A plug-in switch must be earthed to the busway's housing before its live contacts touch. A sprung part on the box's back does this each time the box is plugged in. Distances count from the back, the handle end and the centre line.

- It lies on a steel bracket whose face is 3 mm off the back, under two M6 bolts 35 mm either side and 66 mm from the handle end. A 6 AWG earth lead is joined to one bolt.
- The busway's face stands 6 mm off the back. The contact enters between the housing's flanges and rubs on both, with rubbing faces 115 mm apart when free.
- The live contacts' tips reach 50 mm off the back. The earth must reach further.
- An interlock slot begins 92 mm from the handle end and must stay clear.
- It slides in and out whenever a machine is moved, indoors.
- Yearly need: 2,000.

The same piece has to conduct, spring and slide, which is why it is phosphor bronze and not plated steel. It is a 1.5 mm strip, 22 mm wide, bent to a U, so each leg offers 22 x 1.5 = 33 mm2.

The legs reach about 61 mm off the back, 11 mm further than the live contacts. This is meant to make the earth first and break it last. Their last 8 mm turn inward by 20 degrees. This brings each tip in by 3 mm and guides it past the edge of the housing.

The turned-in tips can't be counted on to touch, so the straight of each leg must itself pass the live contacts. With a straight of 38 mm the rubbing faces would keep their full width only to 3 + 4.5 + 38 = 45.5 mm off the back, 4.5 mm short of the live contacts' tips, and the earth could make last where the busway's live bars lie close behind its face. The straight is therefore 44 mm. The rubbing faces reach 3 + 4.5 + 44 = 51.5 mm, 1.5 mm further than the live tips if the box is pushed on square, and the busway must have room for leg tips 61 mm off the back.

All bends have an inside radius of 3 mm, twice the thickness, since hard bronze may crack on a tighter one. Two 6.6 mm holes fit the bracket's bolts.

The strip is laser cut, the lead-ins are bent before the legs, and it is tinned to keep the bolted joint and the rubbing faces bright. How early the legs touch, also with the box held askew, how hard they press and whether their tips have room are still to be checked on a length of busway.

The part in OpenSCAD (millimetres):

```openscad
// Earth contact. Its legs go in between the busway's flanges and rub the housing there.
// The origin is on the bracket's face, 3 mm off the back, midway between the bolts
// and 66 mm from the handle end; z points to the busway.

$fn = 96;

SHEET = 1.5;
CLEAR6 = 6.6;
SIDES = [1, -1];
EARTH_A = 56;
EARTH_BOLTS = [35, -35];

w = 11;
r = 2 * SHEET;
LEG = 44;  // takes the rubbing faces 51.5 off the back, past the live contacts' tips at 50
TIP = 8;
TIP_ANGLE = 20;
TIP_R = 3;
eps = 0.01;

bend_x = EARTH_A - r;
bend_z = SHEET + r;

function reverse(points) = [for (i = [len(points) - 1 : -1 : 0]) points[i]];

function arc(centre, radius, from, to) =
    let (n = ceil($fn * (to - from) / 360))
    [for (i = [0 : n])
        let (a = from + (to - from) * i / n)
        centre + radius * [cos(a), sin(a)]];

// One face of the sheet, from the foot of a leg to its tip
function face(side, radius) =
    let (points = concat(
        arc([bend_x, bend_z], radius, -90, 0),
        arc([bend_x, bend_z + LEG], radius, 0, TIP_ANGLE),
        [[bend_x, bend_z + LEG]
            + radius * [cos(TIP_ANGLE), sin(TIP_ANGLE)]
            + TIP * [-sin(TIP_ANGLE), cos(TIP_ANGLE)]]
    ))
    [for (p = points) [side * p[0], p[1]]];

module bent_sheet() {
    rotate([90, 0, 0])
        linear_extrude(2 * w, center = true)
            polygon(concat(
                face(1, r + SHEET),
                reverse(face(1, r)),
                face(-1, r),
                reverse(face(-1, r + SHEET))
            ));
}

// What the rounding takes off the two corners of the right leg's tip
module tip_corners() {
    translate([bend_x, 0, bend_z + LEG])
        rotate([0, -TIP_ANGLE, 0])
            translate([r - eps, 0, 0])
                rotate([90, 0, 90])
                    linear_extrude(SHEET + 2 * eps)
                        for (s = SIDES)
                            mirror([s < 0 ? 1 : 0, 0])
                                translate([w - TIP_R, TIP - TIP_R])
                                    difference() {
                                        square(TIP_R + eps);
                                        circle(TIP_R);
                                    }
}

difference() {
    bent_sheet();
    for (a = EARTH_BOLTS)
        translate([a, 0, -eps])
            cylinder(d = CLEAR6, h = SHEET + 2 * eps);
    for (s = SIDES)
        mirror([s < 0 ? 1 : 0, 0, 0])
            tip_corners();
}
```
